Job: hold a 1.5 kg lidar on top of an upright, with nothing beside or above it. The datum is the lidar's axis at the plane of its foot; x points forward.

The lidar is 120 in diameter. Its foot has an M6 thread on the axis, 13 deep, and four M4 threads, 8 deep, at x ±28, y ±32. The upright is a 40 x 40 T-slot section, centred at x = 40, with its front face at x = 60 and its top 9 below the datum. M6 nuts slide in its front slot. A corner bracket with a 5 thick leg on the upright's back face reaches under the lidar's centre, and can share the M6 there.

Allow 3 g vertically, 45 N. The robot works indoors. 100 a year.

The load has to go from under the lidar to the front of the upright, so one sheet with one bend does it: 5052-H32, 4 thick, laser cut.

The flat part is 80 x 84 with 12 mm corners, which covers the four M4 holes and stays within the lidar's outline. A 40 wide tongue, as wide as the upright, runs forward and bends down at x = 60. The inside radius is 5. With the sheet's 4 that makes 9, so the bend ends just where the upright begins.

The leg reaches 56 below the datum, with M6 clearance holes at 21 and 45. Two holes 24 apart keep it from turning. If the rear bracket did nothing, 45 N at 60 would give 2.7 N m. Across the leg at a hole, 33.4 x 4² / 6 = 89 mm³, that is 30 MPa.

M4 x 10 screws reach 6 into the foot, 1.5 diameters. The centre hole passes an M6 x 20 through bracket and plate, which leaves 11 in the 13 deep thread.

The part in OpenSCAD (millimetres):

```openscad
// Lidar plate. z = 0 is the top; the leg hangs on the front of the mast.

$fn = 96;

CLEARANCE_4 = 4.5;
CLEARANCE_6 = 6.6;
LEG_X = 527;
PROFILE = 40;
PLATE_T = 4;
PLATE_BEND = 5;
PLATE_SIZE = [80, 84];
PLATE_LEG = 56;
PLATE_MAST_SCREWS = [-21, -45];
LIDAR_SCREWS = [56, 64];
LIDAR_X = LEG_X - PROFILE;
SIDES = [-1, 1];  // right, left

PLATE_FRONT = LEG_X + PROFILE / 2 - LIDAR_X;
leg = PLATE_FRONT + PLATE_T / 2;

function arc(centre, radius, from, to, steps = $fn / 4) =
    [for (i = [0:steps])
        let (a = from + (to - from) * i / steps)
        centre + radius * [cos(a), sin(a)]];

// The edge of the bent sheet; PLATE_BEND is the inside radius.
module bent_section() {
    centre = [PLATE_FRONT - PLATE_BEND, -PLATE_T - PLATE_BEND];
    polygon(concat(
        [[-PLATE_SIZE[0], -PLATE_T], [-PLATE_SIZE[0], 0]],
        arc(centre, PLATE_BEND + PLATE_T, 90, 0),
        [[PLATE_FRONT + PLATE_T, -PLATE_LEG], [PLATE_FRONT, -PLATE_LEG]],
        arc(centre, PLATE_BEND, 0, 90)
    ));
}

module lidar_plate_plan() {
    difference() {
        // fillets of 4 where the tongue leaves the plate
        offset(r = -4) offset(delta = 4) {
            offset(r = 12) square(PLATE_SIZE - [24, 24], center = true);
            translate([0, -PROFILE / 2]) square([3 * PROFILE, PROFILE]);
        }
        circle(d = CLEARANCE_6);
        for (i = SIDES, j = SIDES)
            translate([i * LIDAR_SCREWS[0] / 2, j * LIDAR_SCREWS[1] / 2])
                circle(d = CLEARANCE_4);
    }
}

difference() {
    intersection() {
        rotate([90, 0, 0])
            linear_extrude(2 * PLATE_SIZE[1], center = true) bent_section();
        linear_extrude(4 * PLATE_LEG, center = true) lidar_plate_plan();
    }
    for (z = PLATE_MAST_SCREWS)
        translate([leg, 0, z]) rotate([0, 90, 0])
            cylinder(d = CLEARANCE_6, h = 2 * PLATE_T, center = true);
}
```
